Under the head of a metal band saw hangs the screw that tensions the blade. Please design the wheel that the operator turns it with.

Datum: the screw's lower end, with the axis upright. The last 24 mm of the screw are 11.95 mm in diameter, with a flat 5 mm from the axis. The head's sheet-metal underside is 54 mm above the datum, and knuckles must pass below it. The saw's table lies 301 mm below the datum, and 250 mm above it must stay free for work.

Full tension takes about 3 N m; the screw's whole travel takes 26 turns. Hands are oily, and there is coolant mist. The wheel must come off with a hand tool, because the screw is drawn out upwards. We build 400 saws a year.

A 112 mm rim brings 3 N m down to 3/0.056 = 54 N, easy with one oily hand.

The wheel is dished. Its hub, 28 mm across and 24 mm long, uses the whole plain end of the screw, while the rim begins 20 mm further down than the hub's top. That leaves 50 mm between rim and head for knuckles. The rim ends 18 mm below the screw's end, so 283 mm stay free over the table.

An M6 screw through the hub presses on the flat. It carries the torque, and one key takes the wheel off.

Three spokes, 18 mm wide, join hub and rim. The openings lighten the casting and give fingers a hold for quick turning. The rim is 22 mm high, with its lower outer edge rounded.

Sand-cast grey iron suits this dished shape at 400 a year, where a die would not pay. Hub, bore and rim are turned, and the wheel is chromed against mist and sweat, with its rough inside painted black.

CAD program (CadQuery, mm):

```python
"""Tension handwheel, drawn upside down: z = 0 is the hub's upper end, 24 mm above the screw's lower end, and z points down."""

import math
import cadquery as cq

STOCK = 2.5
DRAFT = 1.5
TENSION_WHEEL_D = 112
JOURNAL_BORE = 12
HANDWHEEL_HUB = 24
HANDWHEEL_NECK = 11
HANDWHEEL_RIM_Z = 20
HANDWHEEL_H = 42
HANDWHEEL_SCREW_Z = 6


def polar(radius, degrees):
    return radius * math.cos(math.radians(degrees)), radius * math.sin(math.radians(degrees))


def outline(corners):
    """A sketch through corners (u, v) or (u, v, radius)."""
    points = [corner[:2] for corner in corners]
    sketch = cq.Sketch().polygon(points + points[:1])
    for u, v, radius in (corner for corner in corners if len(corner) == 3):
        sketch = sketch.vertices(cq.selectors.NearestToPointSelector((u, v, 0))).fillet(radius).reset()
    return sketch


def turned(corners):
    """Corners (radius, z) revolved about z."""
    return cq.Workplane("XZ").placeSketch(outline(corners)).revolve(360, (0, 0, 0), (0, 1, 0))


def handwheel_casting(d):
    """Dished, with three spokes, and parted at the rim's back."""
    rim, hub, back, top = d / 2, 14, HANDWHEEL_RIM_Z, HANDWHEEL_H + STOCK
    casting = turned([(0, -STOCK), (hub + STOCK - 0.5, -STOCK), (hub + STOCK, HANDWHEEL_NECK + 2, 2), (rim - 8, back), (rim + STOCK, back), (rim + STOCK - 0.6, top),
                      (rim - 8, top), (rim - 9, back + 7, 3), (hub, back + 0.5, 2), (hub - 1, HANDWHEEL_HUB), (0, HANDWHEEL_HUB)])

    # The first spoke lies along the sketch's x axis, which points toward +y
    windows = cq.Sketch().circle(rim - 13).circle(hub + 6, mode="s")
    for angle in (0, 120, 240):
        windows = windows.push([polar(rim / 2, angle)]).rect(rim, 18, angle=angle, mode="s").reset()
    windows = windows.vertices().fillet(5).reset()

    # They open out both ways from the parting, in which their sketch lies
    parting = cq.Plane(origin=(0, 0, back), xDir=(0, 1, 0), normal=(0, 0, 1))
    return casting.cut(cq.Workplane(parting).placeSketch(windows).extrude(back / 2, both=True, taper=-2 * DRAFT))


def handwheel(d):
    """The set screw lies toward +y."""
    rim, hub, back = d / 2, 14, HANDWHEEL_RIM_Z
    machined = turned([(0, 0), (hub - 0.5, 0), (hub, 0.5), (hub, HANDWHEEL_NECK), (rim - 2, HANDWHEEL_NECK), (rim - 2, back - 1), (rim, back + 1), (rim, HANDWHEEL_H, 3), (0, HANDWHEEL_H)])
    bore = cq.Workplane("XY").circle(JOURNAL_BORE / 2).extrude(HANDWHEEL_HUB)
    screw = cq.Workplane("XZ", origin=(0, 0, HANDWHEEL_SCREW_Z)).circle(6 / 2).extrude(-(hub + 1))
    return handwheel_casting(d).intersect(machined).cut(bore).cut(screw)


result = handwheel(TENSION_WHEEL_D)
```
